- Job: closes the top edge of a quadcopter's square body and ties its four arm roots together.
- Datum: body centre, y toward the nose.
- Arm roots: on each diagonal, 154 mm out, a 6.9 mm spigot stands 1.8 mm high with a 0.4 mm lead-in; a stud with a 9 mm shoulder screws into it. The roots' outer faces lie about 165 mm out.
- Posts: M3 threads on the diagonals, 119 mm out.
- Side walls below: outer faces 130 mm from centre.
- Mast at (0, 112): 6 mm stud, 14 mm base, and a 2 mm dowel 5 mm toward +x.
- Aerial jack at (88.5, -119): 6.35 mm thread.
- A lead with its plug fitted passes at (-14, 112), in a split grommet for a 7 mm hole.
- Hands must reach a 76 x 72 mm controller and its plugs in the middle.
- Load: each arm root pushes inward with 330 N.
- Outdoors; 100 a year.

The plate has to be a stiff frame round a large hole. I laser-cut it from 2 mm 5052 sheet: one flat cut, with no tooling for 100 a year.

- The outline is 260 mm square, flush with the walls, with its corners cut 23 mm to follow the arm roots.
- The opening is 184 x 196 mm. Its corners are cut 42 mm, so the frame is 32 to 38 mm wide along the sides but 63 mm at the corners, where the arms push.
- The spigots fit 7.1 mm holes and carry the push, so the studs only hold the plate down. Bearing pressure is 330/(6.9 x 1.4) = 34 MPa.
- A notch beside the mast hole takes the dowel and stops the mast turning.
- A 4.2 mm slot joins the lead's hole to the opening, so the lead is laid in sideways with its plug on.

The part in build123d (millimetres):

```python
"""Top plate."""

from build123d import *

CLEAR = {3: 3.4, 4: 4.5, 6: 6.5}
BODY = 260
BODY_CUT = 23
PLATE = 2
OPENING_X, OPENING_Y, OPENING_CUT = 184, 196, 42
STUD_R = 154
SPIGOT_HOLE = 7.1
POST_R = 119
AZIMUTHS = (45, 225, 135, 315)  # rotors 1 to 4
MAST_AT = (0, 112)
DOWEL_D = 2
FOOT_DOWEL_X = 5
MAST_GROMMET_AT, SMALL_GROMMET_HOLE, SMALL_GROMMET_BORE = (-14, 112), 7, 4.2
WHIP_AT = (88.5, -119)
SMA_HOLE = 6.5
CUT = Mode.SUBTRACT


def cut_square(w, h, cut, radius):
    """A rectangle with its corners cut off and rounded."""
    with BuildSketch() as sketch:
        Rectangle(w, h)
        chamfer(sketch.vertices(), cut)
        fillet(sketch.vertices(), radius)
    return sketch.sketch


def on_diagonals(points):
    """Points given along and across an arm, on all four corners of the body."""
    return [tuple((Rot(0, 0, a) * Pos(*p)).position)[:2] for a in AZIMUTHS for p in points]


def top_plate_outline():
    with BuildSketch() as sketch:
        add(cut_square(BODY, BODY, BODY_CUT, 2))
        add(cut_square(OPENING_X, OPENING_Y, OPENING_CUT, 8), mode=CUT)
        for points, d in ((on_diagonals([(STUD_R, 0)]), SPIGOT_HOLE), (on_diagonals([(POST_R, 0)]), CLEAR[3]), ([MAST_AT], CLEAR[6]), ([MAST_GROMMET_AT], SMALL_GROMMET_HOLE), ([WHIP_AT], SMA_HOLE)):
            with Locations(*points):
                Circle(d / 2, mode=CUT)
        with Locations(MAST_GROMMET_AT):  # the satellite lead is laid in from the opening, with its plug on
            Rectangle(SMALL_GROMMET_BORE, MAST_GROMMET_AT[1] - OPENING_Y / 2 + 1, align=(Align.CENTER, Align.MAX), mode=CUT)
        with Locations((MAST_AT[0] + FOOT_DOWEL_X / 2, MAST_AT[1])):  # a notch for the mast foot's dowel
            SlotCenterToCenter(FOOT_DOWEL_X + 0.4, DOWEL_D + 0.1, mode=CUT)
    return sketch.sketch


with BuildPart() as plate:
    extrude(top_plate_outline(), PLATE)

result = plate.part
```
